- Stands between two cheek plates on a turntable, keeps them parallel, and passes on the load of two balance plates bolted outside them.
- Datum: the turntable's top. All bolts lie on one upright line.
- Cheeks: inner faces 45 mm apart. M8 bolts cross at heights of 103 and 163 mm through the cheeks alone, and at 223, 273 and 323 mm through cheeks and balance plates.
- Balance plates: 9.8 kg together, centred 175 mm behind the bolt line: 17 N m, taken as 50 N m over bumps.
- An actuator's 6 mm lead should rise sheltered between the cheeks, past all five bolts.
- Room: a mast's face comes to 34 mm in front of the bolt line. An actuator's eye of 10 mm radius turns at 404 mm height.
- Outdoors. One a machine, ten a year.

Square tube of 45 × 3 mm fills the gap between the cheeks as bought, so the post only needs sawing and drilling. It is 278 mm long, from 88 to 366 mm height. That takes in all five bolts and leaves 28 mm under the actuator's eye. Its front face stays 11.5 mm behind the mast.

M8 bolts would squeeze the tube's open middle. Each hole is therefore 12.1 mm in one wall and 8.5 mm in the other: a 12 mm crush sleeve goes in through the large hole and stands on the far wall. Behind the sleeves 13.5 mm of the inside stays free, enough for the 6 mm lead.

The balance plates' 50 N m, shared between the outer two of their three bolts, 100 mm apart, makes 500 N on each. That is small for 3 mm walls. 6061-T6 needs no coating here.

The part in CadQuery (millimetres):

```python
"""Tower post, drawn lying down: x is the height above the turntable's top, the bolts cross along z at y = 0, and the mast is on the +y side."""

import cadquery as cq

CLEAR = {3: 3.4, 4: 4.5, 5: 5.5, 6: 6.6, 8: 8.5, 10: 10.5}
CRUSH_D = 12


def sleeved(x, y, size, wall):
    """An M8 bolt's way through a tube: its crush sleeve is bonded into the upper wall and stands on the lower one."""
    upper = cq.Workplane("XY", origin=(x, y, size / 2)).circle((CRUSH_D + 0.1) / 2).extrude(-wall)
    lower = cq.Workplane("XY", origin=(x, y, -size / 2)).circle(CLEAR[8] / 2).extrude(wall)
    return upper, lower


WALL = 3
GAP = 45
TOWER_FROM = 88
TOWER_TO = 366
BALANCE_BOLTS, TOWER_BOLTS = (223, 273, 323), (103, 163)

part = (
    cq.Workplane("YZ", origin=(TOWER_FROM, 0, 0))
    .rect(GAP, GAP)
    .rect(GAP - 2 * WALL, GAP - 2 * WALL)
    .extrude(TOWER_TO - TOWER_FROM)
)
for z in BALANCE_BOLTS + TOWER_BOLTS:
    for hole in sleeved(z, 0, GAP, WALL):
        part = part.cut(hole)

result = part
```
